This block heats the sample table of a vacuum probe station, and passes the table's heat down to a nitrogen cooler. It works from -160 to 450 °C and sees room air whenever the chamber is opened.

The datum is the cooler's flat top, 50 mm across, on which the block lies. A ceramic plate covers its upper face, and nothing may stand proud there. Four M3 screws on a 21.5 mm radius, at 45° to the heaters, squeeze the stack with 280 N each.

Two 50 W cartridges, 50 mm long and 4.4 mm across with their foil, lie parallel, 4 mm above the datum and 6.5 mm either side of the middle. A bar of 46 x 20 x 3.4 mm presses them up from below; its top is at 3.8 mm. Three M3 screws, 15 mm apart on the middle line, pull it with 108 N each. Their heads and 6 mm disc springs stack 2.7 mm high.

A 1.5 mm sensor sheath for the over-temperature cut-out leaves beside the heater leads, 11.5 mm from the middle. A shield of 65 mm bore surrounds the block. Yearly: 60.

In vacuum only pressed contact conducts, so the heaters are clamped into the copper instead of sliding into bores. OFHC copper spreads their heat; nickel plating keeps it from oxidising.

The block is a turned disc, 54 mm across and 8.5 mm thick. A channel in the underside, 21 mm wide and 4.2 mm deep, takes the bar. Its roof stays 0.4 mm above the bar, so the whole pull goes into the heaters. Two half-round grooves of 4.4 mm in that roof hold them, with 2.3 mm of copper above.

The three screws sit in 6.5 mm seats, 2.9 mm deep, which puts their heads 0.2 mm below the face. All screw holes are plain 3.4 mm, because hot copper would not hold threads.

The cut-out's sensor is cemented into a groove in the top, 1.6 mm wide and 1.7 mm deep. About 3 mm of copper separates it from the nearer heater's groove, so it follows the block closely, but not the heater itself: at full power a sheath runs about 100 K hotter than the block. The cut-out's setting must allow for that.

The model, in OpenSCAD:

```openscad
// Heater block. No gap conducts in vacuum: the heaters are clamped into their grooves, and the cut-out's sensor is cemented into its own.

$fn = 96;

CLEAR_3 = 3.4;
TABLE_D = 54;
HEATER_BLOCK_T = 8.5;
TABLE_SCREW_R = 21.5;
HEATER_D = 4;
HEATER_Y = 6.5;
HEATER_Z = 4;
LINER_D = HEATER_D + 0.4;
HEATER_CLAMP_W = 20;
HEATER_CLAMP_GAP = 0.4;
CHANNEL_H = HEATER_Z + HEATER_CLAMP_GAP / 2;
CHANNEL_W = HEATER_CLAMP_W + 1;
HEATER_SCREW_PITCH = 15;
HEATER_SEAT_D = 6.5;
HEATER_SUNK = 2.9;
SENSOR_Y = 11.5;
SENSOR_SUNK = 0.9;
SENSOR_GROOVE = 1.6;
SIDES = [-1, 1];
eps = 0.01;

module table_screws() {
    for (k = [0:3])
        rotate([0, 0, 45 + 90 * k])
            translate([TABLE_SCREW_R, 0, 0])
                children();
}

module heater_screws() {
    for (k = [-1:1])
        translate([k * HEATER_SCREW_PITCH, 0, 0])
            children();
}

// A hole that runs from the top of the block against its z.
module drill(d, depth) {
    translate([0, 0, HEATER_BLOCK_T - depth])
        cylinder(d = d, h = depth + eps);
}

module channel_profile() {
    square([CHANNEL_W, 2 * CHANNEL_H], center = true);
    for (side = SIDES)
        translate([side * HEATER_Y, HEATER_Z])
            circle(d = LINER_D);
    hull()
        for (side = SIDES)
            translate([SENSOR_Y, HEATER_BLOCK_T + side * SENSOR_SUNK])
                circle(d = SENSOR_GROOVE);
}

difference() {
    cylinder(d = TABLE_D, h = HEATER_BLOCK_T, $fn = 192);
    rotate([90, 0, 90])
        linear_extrude(height = 2 * TABLE_D, center = true)
            channel_profile();
    heater_screws() {
        drill(HEATER_SEAT_D, HEATER_SUNK);
        drill(CLEAR_3, HEATER_BLOCK_T + eps);
    }
    table_screws()
        drill(CLEAR_3, HEATER_BLOCK_T + eps);
}
```
